- Function: the fixed end of a closing spring. It takes the thrust and rocks about 8° to either side as a crank drives the other end.
- Datum: front face of the rear plate; depths count forward.
- Bearings: a 16 mm bush from -8 to 0 mm in the rear plate, and a 20 mm bush from 82 to 90 mm in the front plate. A sheet closes the rear hole from behind. The part goes in from the front.
- The spring's axis crosses at depth 138 mm. A 12 mm rod on that axis must slide through.
- The spring's seat, a disc of Ø50, bears squarely on the part 11 mm from the pivot axis.
- Thrust: 760 to 2,660 N, 10,000 cycles.
- A cover limits the depth to 165 mm.
- Dry box, -40 to +40 °C. Yearly need: 800.

The spring pushes far outside the bearings, so bending rules. At the middle of the front bush, 2,660 N × 52 mm = 138 N m. On a 20 mm journal that is 176 MPa, which C45 carries. The bush itself sees 2,660 × 142 / 90 = 4.2 kN, or 26 MPa.

I turn the part from one bar: a 16 mm rear journal, which passes through the front bush on the way in, then 20 mm, then a head of Ø28. The head's shoulder stops against the front plate; forwards, only the rod through the head holds the part in.

One side of the head is milled flat, 11 mm from the axis and from 112 to 156 mm deep. This gives the Ø50 seat a square face. The rod's 12.2 mm hole is drilled in the same set-up, so that it stands square to the flat. Zinc plating protects it from dew.

CAD program (OpenSCAD, mm):

```openscad
// Swivel. Turns in both plates; the spring rod slides through its head, and the spring's seat bears on the flat.

$fn = 96;

PLAY = 0.05;  // running fit, off the shaft
GAP = 0.5;  // from the rear shoulder to the rear plate, and from the end to the sheet behind it
EDGE = 0.3;  // chamfer on a shoulder
PLATE_T = 8;
PLATE_GAP = 82;
FRONT_D = PLATE_GAP + PLATE_T;
END_PLAY = 0.1;
SWIVEL_JOURNALS = [16, 20];
SPRING_D = 138;
SWIVEL_D = 28;
SWIVEL_FLAT = 11;
ROD_GUIDE = 12.2;
CLOSING_SPRING_OUTER = 50;
SWIVEL_FLAT_ENDS = [SPRING_D - CLOSING_SPRING_OUTER / 2 - 1, SPRING_D + 18];
LEAD = 1;  // chamfer at each end
eps = 0.01;

// Drills the part through its axis, along x.
module cross_hole(diameter, z, length = 60) {
    translate([0, 0, z])
        rotate([0, 90, 0])
            cylinder(d = diameter, h = length, center = true);
}

// The half section of the shaft, as (radius, z).
module swivel_section() {
    rear = (SWIVEL_JOURNALS[0] - PLAY) / 2;
    front = (SWIVEL_JOURNALS[1] - PLAY) / 2;
    head = SWIVEL_D / 2;
    start = GAP - PLATE_T;
    shoulder = FRONT_D + END_PLAY;
    end = SWIVEL_FLAT_ENDS[1];

    polygon([
        [0, start],
        [rear - LEAD, start],
        [rear, start + LEAD],
        [rear, GAP],
        [front - EDGE, GAP],
        [front, GAP + EDGE],
        [front, shoulder],
        [head - EDGE, shoulder],
        [head, shoulder + EDGE],
        [head, end - LEAD],
        [head - LEAD, end],
        [0, end]
    ]);
}

module swivel() {
    start = SWIVEL_FLAT_ENDS[0];
    end = SWIVEL_FLAT_ENDS[1];

    difference() {
        rotate_extrude()
            swivel_section();
        translate([-SWIVEL_FLAT - SWIVEL_D, -SWIVEL_D / 2, start])
            cube([SWIVEL_D, SWIVEL_D, end - start + eps]);
        cross_hole(ROD_GUIDE, SPRING_D);
    }
}

swivel();
```
